Two joints of a robot arm are driven by a small pinion on a flat ring gear. The play between their teeth is set at assembly by what lies behind the ring gear. This piece fills that gap.

Requirements, from the gear's axis:
- It lies between a steel face of 115 outside and the back of the ring gear, 120 outside.
- A pilot of 80 stands on the steel face and centres the gear.
- Ten places at 36° on a circle of 89: 4 mm dowels at 0° and 180°, M4 screws in the other eight.
- The nominal gap is 0.5 mm.
- The joint passes 200 N m at its peak; screws and dowels carry it.
- It lies in grease and must not settle under the screws.
- 2,000 a year.

What counts here is an even thickness that stays put. Hard-rolled 301 strip comes to thickness from the mill and does not yield under M4 screws, so a shim needs only its outline and holes cut by laser.

One thickness cannot set the play, though: a 0.5 shim alone suits only a gear whose gap comes out at the nominal 0.5. So the same outline is also cut from 0.2, 0.25 and 0.3 strip. Two of these together give 0.4 to 0.6 in steps of 0.05, and the fitter chooses the pair, or the single 0.5, that gives the teeth their play.

The ring covers nearly the whole face, 114 outside on 115, so the gear is backed nearly to its edge and does not tip. The bore is 80.2, which drops over the pilot without play that matters.

All ten holes are 4.5. At the screws that is normal clearance. At the dowels it keeps the shim out of the torque path: a close hole in thin sheet would be pinched or torn before the gear bore on its pins. The even pattern also lets the shim go on either way up.

The model, in build123d:

```python
"""Ring shim."""

import math
from build123d import *

K_FACTOR = 0.38
SHIM = 0.5  # the nominal gap; the same outline is also cut from 0.2, 0.25 and 0.3 strip, and those go in by twos
CLEAR = {3: 3.4, 4: 4.5, 5: 5.5, 6: 6.6, 8: 9, 10: 11, 12: 13.5, 16: 18}


def polar(r, angle, about=(0, 0)):
    return about[0] + r * math.cos(math.radians(angle)), about[1] + r * math.sin(math.radians(angle))


def circle_of(count, d, first=0, without=()):
    return [polar(d / 2, first + k * 360 / count) for k in range(count) if k not in without]


def corners(w, h, about=(0, 0)):
    return [(about[0] + i * w / 2, about[1] + j * h / 2) for i, j in ((-1, -1), (1, -1), (1, 1), (-1, 1))]


def oblong(w, h, r=0, about=(0, 0)):
    return [(*p, r) for p in corners(w, h, about)]


def at(plane, x=0, y=0, z=0, turn=0):
    """A plane shifted along its own axes and turned about its normal."""
    return Plane(plane.location * Pos(x, y, z) * Rot(0, 0, turn))


FRONT = Plane.YZ
RING_PILOT = 80
RING_CIRCLE = 89
RING_BOLTS, RING_DOWELS = circle_of(10, RING_CIRCLE, 0, (0, 5)), circle_of(2, RING_CIRCLE)
NECK_5 = 115
FEATURES = []  # the feature tree: what the machines cut, in the order in which it is modelled


def feature(kind, **sizes):
    FEATURES.append({"kind": kind, **sizes})


def sketch(shape, holes=()):
    """A face from a diameter, or from corners (x, y) and rounded corners (x, y, r). holes: (diameter or corners, spots)."""
    if isinstance(shape, (int, float)):
        rim = Wire.make_circle(shape / 2)
    else:
        if sum(a[0] * b[1] - a[1] * b[0] for a, b in zip(shape, shape[1:] + shape[:1])) < 0:
            shape = shape[::-1]
        points, bends, edges = [Vector(*p[:2]) for p in shape], [], []
        for k, p in enumerate(points):
            u, v = (points[k - 1] - p).normalized(), (points[(k + 1) % len(points)] - p).normalized()
            r, half = sum(shape[k][2:]), math.radians(u.get_angle(v)) / 2
            bends.append([p + u * (r / math.tan(half)), p + (u + v).normalized() * (r / math.sin(half) - r), p + v * (r / math.tan(half))] if r else [p])
        for bend, following in zip(bends, bends[1:] + bends[:1]):
            if len(bend) == 3:
                edges.append(Edge.make_three_point_arc(*bend))
            if (following[0] - bend[-1]).length > 1e-6:
                edges.append(Edge.make_line(bend[-1], following[0]))
        rim = Wire(edges)
    return Face(rim, [Pos(*spot) * sketch(hole).outer_wire() for hole, spots in holes for spot in spots])


def bend_radius(thick):
    return thick if thick < 6 else 10


def folded(flat, thick, bends=()):
    """Sheet from its flat pattern; bends are (x where the bend begins, angle upward)."""
    def strip(x0, x1):
        return flat & sketch([(x0, -999), (x1, -999), (x1, 999), (x0, 999)])

    place, done, lines, r = Location(), -999, [], bend_radius(thick)
    for x, angle in bends:
        allowance, pivot = math.radians(angle) * (r + K_FACTOR * thick), Pos(x, 0, r + thick)
        zone = strip(x, x + allowance).bounding_box()
        across = at(FRONT, zone.center().Y, thick / 2, x) * sketch(oblong(zone.size.Y, thick))
        add([place * Solid.extrude(face, (0, 0, thick)) for face in strip(done, x).faces()])
        add(place * Solid.revolve(across, abs(angle), Axis(pivot.position, (0, -angle, 0))))
        place, done = place * pivot * Rot(0, -angle, 0) * pivot.inverse() * Pos(-allowance, 0, 0), x + allowance
        lines.append((x + allowance / 2, zone.min.Y, zone.max.Y, angle))
    add([place * Solid.extrude(face, (0, 0, thick)) for face in strip(done, 999).faces()])
    feature("sheet", flat=flat, thick=thick, bends=lines)


outer = NECK_5 - 1
pilot = RING_PILOT
screws_and_dowels = RING_BOLTS + RING_DOWELS

with BuildPart() as shim:
    folded(sketch(outer, [(pilot + 0.2, [(0, 0)]), (CLEAR[4], screws_and_dowels)]), SHIM)

result = shim.part
```
